Close the top of a small spring cartridge in a pipette, and give the service key something to turn. Datum: the top face of the cartridge's sleeve.

The steel sleeve is 11.1 mm outside with a 9.5 mm bore, and screws in its housing at 0.5 mm pitch, one turn either way. A ledge in it lies 10 mm below the datum. A loose seat, 9.35 mm outside, 6.7 mm bore and 2 mm thick, must move exactly 3 mm between your part and that ledge. A spring holds it up with 10.6 N. A 7.5 mm collar on the plunger comes down through your part to reach the seat.

The housing's bore is 11.3 mm. A key enters from the side through a slot from 1.5 mm below the datum to 3.5 mm above. One millimetre of height is 20 µL, and we want steps of 1 µL. Steam at 121 °C; 4,000 a year.

The lower face of this plug sets where the seat rests, so its length is fixed: 10 mm to the ledge, less a 2 mm seat and 3 mm of travel, leaves 5 mm. A head on the sleeve's top face makes that depth certain when the plug is pressed home. Face and shoulder are cut in one chucking, in stainless 303.

The plug is 9.53 mm in a 9.5 mm bore. That press must hold the spring's 10.6 N and pass on the key's torque. The bore is 7.9 mm: it clears the 7.5 mm collar by 0.2 mm all round and still leaves a rim of about 0.7 mm over the seat.

One turn is 0.5 mm, or 10 µL, so ten notches give 1 µL each. They are 1.5 mm wide and milled in the edge of the 2 mm head, where the key's slot reaches them. The head matches the sleeve's 11.1 mm and turns free in the housing.

CAD program (FreeCAD, mm):

```python
"""Spring plug. X points up from its lower face, which lies 5 mm below the sleeve's top face."""

import math

import FreeCAD as App
import Part
from FreeCAD import Vector

SLEEVE_D = 11.1
SLEEVE_BORES = (6.8, 8.7, 9.5)
PLUG_L, PLUG_HEAD, PLUG_BORE, NOTCHES, NOTCH_D, NOTCH_R = 5, 2, 7.9, 10, 1.5, 5.6

X_AXIS = Vector(1, 0, 0)


def turned(*outline):
    """Revolves an outline of (x, radius) about the X axis."""
    points = [Vector(x, r, 0) for x, r in outline]
    section = Part.Face(Part.makePolygon(points + points[:1]))
    return section.revolve(Vector(0, 0, 0), X_AXIS, 360)


def plug_outline():
    r, bore, top = SLEEVE_BORES[2] / 2 + 0.015, PLUG_BORE / 2, PLUG_L + PLUG_HEAD
    return [(0, bore), (0, r - 0.1), (0.4, r), (PLUG_L, r), (PLUG_L, SLEEVE_D / 2), (top, SLEEVE_D / 2), (top, bore + 0.3), (top - 0.3, bore)]


# pressed into the sleeve up to its head, whose notches take the calibration key
plug = turned(*plug_outline())
notches = []
for i in range(NOTCHES):
    angle = 2 * math.pi * i / NOTCHES
    centre = Vector(PLUG_L, NOTCH_R * math.cos(angle), NOTCH_R * math.sin(angle))
    notches.append(Part.makeCylinder(NOTCH_D / 2, PLUG_HEAD, centre, X_AXIS))
plug = plug.cut(notches)

result = plug
Part.show(result)
```
